- Three of these join two 10 kV switches in neighbouring cubicles, one for each phase.
- Datum: midway between the switches, level with the tops of their contacts.
- Contacts: upright copper stems of 25 mm with M12 threads, at ±250 mm along the bar.
- The phases lie 210 mm apart.
- Half-way, the bars pass an earthed sheet-metal window, 710 mm wide and 280 mm high, centred on the middle phase and on the contacts' tops. Bare live metal keeps 125 mm from its edges.
- Current: 29 A in service; in a fault 20 kA for 2 s with a first peak of 50 kA.
- Indoor air, 75 kV impulse.
- 600 a year.

Both contacts end at one height, so a straight, flat bar will do. I cut it from copper plate, 540 mm long with two holes of 13.5 mm at 500 mm, and tin it.

The window limits the width. From an outer phase to its edge are 355 - 210 = 145 mm, and 125 mm must stay free, so half the bar can be 20 mm. I use all of it: 40 mm.

The thickness of 8 mm comes from the fault. Beside a hole 212 mm² remain, good for 212 x 143/√2 = 21.4 kA over 2 s.

The bar lies flat, so the push between phases meets its 40 mm side. At 50 kA I reckon with about 1,030 N on the span: 1,030 x 500/8/2,133 = 30 MPa.

The ends are round, which leaves no corners at the tips where the electric field would gather.

The part in CadQuery (millimetres):

```python
"""MV busbar."""

import cadquery as cq

CLEAR = {5: 5.5, 6: 6.6, 8: 9, 10: 11, 12: 13.5, 16: 18}
MV_W = 500
BAR_W = 40
MV_BAR_T = 8


def both(half):
    return -half, half


result = (
    cq.Workplane("XY")
    .slot2D(MV_W + BAR_W, BAR_W)
    .extrude(MV_BAR_T)
    .faces(">Z")
    .workplane(origin=(0, 0, MV_BAR_T))
    .pushPoints([(x, 0) for x in both(MV_W / 2)])
    .hole(CLEAR[12])
)
```
